Each side of a robot's forearm has belts and a motor end that must be closed off from cardboard dust, and the two sides are the same when turned over. Measured from the forearm's middle plane and the wrist axis, the cover seats at 52 mm on a rim that tapers from a 57 mm radius round the axis to 108 mm high at 214 mm behind it; the pulleys' shafts, one on that axis and one motor's 126 mm behind and 22 below it, reach out to 67 mm, and the other motor's 40 mm square end, 126 mm behind and 22 above the axis, reaches 71. Five M3 threads lie in the rim at 203 behind and 45 up and down, 60 behind and 50 up and down, and 51 ahead on the axis. It comes off for belt changes and gets knocked by cartons; 400 a year.

Both sides take the same piece, so one mould serves 400 covers a year, and ABS that is coloured right through needs no paint and stands knocks. The mould parts at the rim and opens straight outward, so the side walls lean with the draw.

The wall is 2.5 mm, with 0.8 more at a raised flat over the motor's pulley. The roof's inside is at 68.5 mm, which clears the pulleys' shafts by 1.5. Raising the whole roof for one motor end would make the arm wider everywhere, so a bump of 68 x 56 mm rises there alone. Its inside is at 74.5, 3.5 clear of the motor. Toward the back the roof slopes down at 11°.

Each screw has a 13 mm boss that runs to the rim, with 5 mm of plastic under the head, so tightening presses on solid material and doesn't bend the roof. Bosses and bump meet the roof with 1.5 mm radii, and the sloping tail is rounded 4 mm outside and 1.5 inside, which keeps its wall even.

CAD program (CadQuery, mm):

```python
"""Forearm cover."""

import math
import cadquery as cq

FOREARM_BACK = -214
FOREARM_RIM = 52
CHEEK_R = 57
ROOT_HALF = 54
MOTOR_OFF = 22
SIDE_SCREWS = [(-203, -45), (-203, 45), (-60, -50), (-60, 50), (51, 0)]
SIDE_COVER = [(FOREARM_RIM, 0), (59, 0.5), (65, 2.2), (69, 5.5), (71, 11)]
SIDE_COVER_ROOM = [(FOREARM_RIM - 1, 2.5), (59, 3), (64, 4.5), (67, 7), (68.5, 11)]
BUMP, BUMP_ROOM = [(57, 0), (65, 0.4), (72, 1.2), (75.5, 3.5), (77, 8)], [(55, 2.5), (64, 2.9), (71, 3.6), (73.5, 5.2), (74.5, 8.5)]
BUMP_X, BUMP_SIZE, COVER_WALL, COVER_GRIP, COVER_SLOPE = -132, (68, 56, 22), 2.5, 5, (-156, 11)  # slope: where it begins, degrees
COVER_FILLET, COVER_BOSS_D = 1.5, 13  # inside corners have this radius, and the outside of the tail one wall more
FACET = (-128, -28, 52, 34)  # raised flat over the motor's pulley: x, z, length, width


def turned(profile):
    """A solid of revolution about Y, from (radius, height) corners."""
    return cq.Workplane("XY").polyline(profile).close().revolve(360, (0, 0, 0), (0, 1, 0))


def hull(*circles):
    """The outline that a band closes round circles (x, z, radius), which are listed anticlockwise."""
    spans = []
    for (x0, y0, r0), (x1, y1, r1) in zip(circles, circles[1:] + circles[:1]):
        spans.append(math.atan2(y1 - y0, x1 - x0) - math.acos((r0 - r1) / math.hypot(x1 - x0, y1 - y0)))
    arcs = []
    for (x, y, r), a, b in zip(circles, spans[-1:] + spans, spans):
        turn = (b - a) % math.tau
        arcs.append([(x + r * math.cos(a + turn * k / 2), y + r * math.sin(a + turn * k / 2)) for k in range(3)])
    outline = cq.Workplane("XZ").moveTo(*arcs[0][0])
    for p, q in zip(arcs, arcs[1:]):
        outline = outline.threePointArc(p[1], p[2]).lineTo(*q[0])
    return outline.threePointArc(arcs[-1][1], arcs[-1][2]).close()


def oblong(x0, x1, y0, y1, r):
    return hull((x0 + r, y0 + r, r), (x1 - r, y0 + r, r), (x1 - r, y1 - r, r), (x0 + r, y1 - r, r))


def across(outline, levels):
    """A loft along Y through side views: outline(*sizes) at each level (y, *sizes)."""
    wires = [outline(*sizes).val().translate(cq.Vector(0, y, 0)) for y, *sizes in levels]
    return cq.Workplane(obj=cq.Solid.makeLoft(wires, len(levels) == 2))


def drafted(x0, x1, z0, z1, r, y0, y1, slope=0.035):
    """A block with round corners that narrows from y0 to y1."""
    return across(lambda k: oblong(x0 + k, x1 - k, z0 + k, z1 - k, r - k), [(y0, 0), (y1, slope * abs(y1 - y0))])


def blend(part, first, second, radius):
    """Rounds the seam along which two bodies meet."""
    skins = first.val().Shells()[0], second.val().Shells()[0]

    def on_seam(edge):
        point = cq.Vertex.makeVertex(*edge.positionAt(0.4).toTuple())
        return all(point.distance(skin) < 0.01 for skin in skins)

    return part.edges().filter(on_seam).fillet(radius)


def forearm_side(inset, back=FOREARM_BACK):
    """Side view of the forearm and its covers."""
    corner = 13
    return hull((back + corner, corner - ROOT_HALF, corner - inset), (0, 0, CHEEK_R - inset), (back + corner, ROOT_HALF - corner, corner - inset))


def side_cover_body(levels, bump, wall=0):
    (length, width, corner), (start, slope) = BUMP_SIZE, COVER_SLOPE
    dome = across(lambda k: oblong(BUMP_X - length / 2 + k, BUMP_X + length / 2 - k, MOTOR_OFF - width / 2 + k, MOTOR_OFF + width / 2 - k, corner - k), bump)
    out = cq.Vector(-math.sin(math.radians(slope)), math.cos(math.radians(slope)), 0)
    above = (
        cq.Workplane("XY")
        .box(1000, 500, 1000, centered=(True, False, True))
        .rotate((0, 0, 0), (0, 0, 1), slope)
        .translate((start, SIDE_COVER[-1][0] - wall, 0))
    )
    shell = (
        across(forearm_side, levels)
        .cut(above)
        .faces(cq.selectors.DirectionSelector(out))
        .edges()
        .filter(lambda edge: edge.positionAt(0.5).x < start - 1)
        .fillet(COVER_FILLET + COVER_WALL - wall)
    )
    body = shell.union(dome)
    if not wall:
        body = blend(body, shell, dome, COVER_FILLET)
    return body


def forearm_cover_outside():
    (x, z, length, width), top = FACET, SIDE_COVER[-1][0]
    well = turned([(0, -1), (1.9, -1), (1.9, COVER_GRIP), (3.5, COVER_GRIP), (3.9, 25), (0, 25)])
    outside = side_cover_body(SIDE_COVER, BUMP).union(
        drafted(x - length / 2, x + length / 2, z - width / 2, z + width / 2, 3, top - 1, top + 0.8, 0.8)
    )
    for screw_x, screw_z in SIDE_SCREWS:
        outside = outside.cut(well.translate((screw_x, FOREARM_RIM, screw_z)))
    return outside


def forearm_cover_inside():
    """Each screw's boss runs into the roof with a cove."""
    (start, slope), toe = COVER_SLOPE, COVER_BOSS_D / 2 + COVER_FILLET + 0.4
    profile = (
        cq.Sketch()
        .polygon([(0, -1), (toe, -1), (toe, 0), (toe - COVER_FILLET, COVER_FILLET), (COVER_BOSS_D / 2 - 2, 4 * COVER_FILLET), (0, 4 * COVER_FILLET), (0, -1)])
        .push([(toe, COVER_FILLET - 0.05)])
        .circle(COVER_FILLET, mode="s")
        .reset()
    )
    cove = cq.Workplane("XZ").placeSketch(profile).revolve(360, (0, 0, 0), (0, 1, 0))
    boss = turned([(0, 0), (COVER_BOSS_D / 2, 0), ((COVER_BOSS_D + 1.2) / 2, 30), (0, 30)])
    room = side_cover_body(SIDE_COVER_ROOM, BUMP_ROOM, COVER_WALL)
    for x, z in SIDE_SCREWS:
        lean = math.radians(slope) if x < start else 0
        roof = cq.Plane(
            origin=(x, SIDE_COVER_ROOM[-1][0] + (x - start) * math.tan(lean), z),
            xDir=(0, 0, 1),
            normal=(math.sin(lean), -math.cos(lean), 0),
        )
        room = room.cut(boss.translate((x, FOREARM_RIM - 2, z)))
        room = room.cut(cq.Workplane(obj=cove.val().moved(roof.location)))
    return room


cover = forearm_cover_outside().cut(forearm_cover_inside())

result = cover
```
